Above a grinding wheel, a hand lever swings through 40 degrees to draw a dressing diamond across the wheel, and this stem joins the lever to its 35 mm ball knob. The lever ends 76 mm from its pivot in a flat face of 12 x 11.6 mm with an M8 hole threaded for 12 mm; the ball's centre belongs 128 mm from the pivot, and its M10 hole runs 16 mm deep, from a flat on the ball to the centre. Expect 50 N from the hand, coolant mist and abrasive dust, and a need of 300 a year.

With the ball 128 mm from the pivot, the 40 degree swing is about 89 mm of hand movement, which lets the operator feed the diamond slowly.

The stem is turned from C45 and chromed against the mist. Its body is 10 mm thick, which suits the ball's thread and gives a shoulder that fits wholly on the lever's 12 x 11.6 mm face. From that shoulder it is 51 mm long, so it stops 1 mm short of the bottom of the ball's hole. The M10 thread covers the last 18 mm, 15 mm of it inside the ball.

The M8 end is 10 mm long. A 2.5 mm undercut next to the shoulder lets the stem screw down tight. That neck, 6.2 mm thick, is the weakest section: 50 N x 52 mm = 2.6 N m gives about 110 MPa, well below the yield strength of C45.

CAD program (FreeCAD, mm):

```python
"""Lever stem."""

import FreeCAD as App
import Part
from FreeCAD import Vector

# A half section of (radius, z), revolved about z.
points = [
    (0, -10),
    (3.2, -10),
    (4, -9.2),
    (4, -2.5),
    (3.1, -2.5),
    (3.1, 0),
    (5, 0),
    (5, 50),
    (4, 51),
    (0, 51),
]
outline = Part.makePolygon([Vector(r, 0, z) for r, z in points + points[:1]])
piece = Part.Face(outline).revolve(Vector(0, 0, 0), Vector(0, 0, 1), 360)

result = piece
Part.show(result)
```
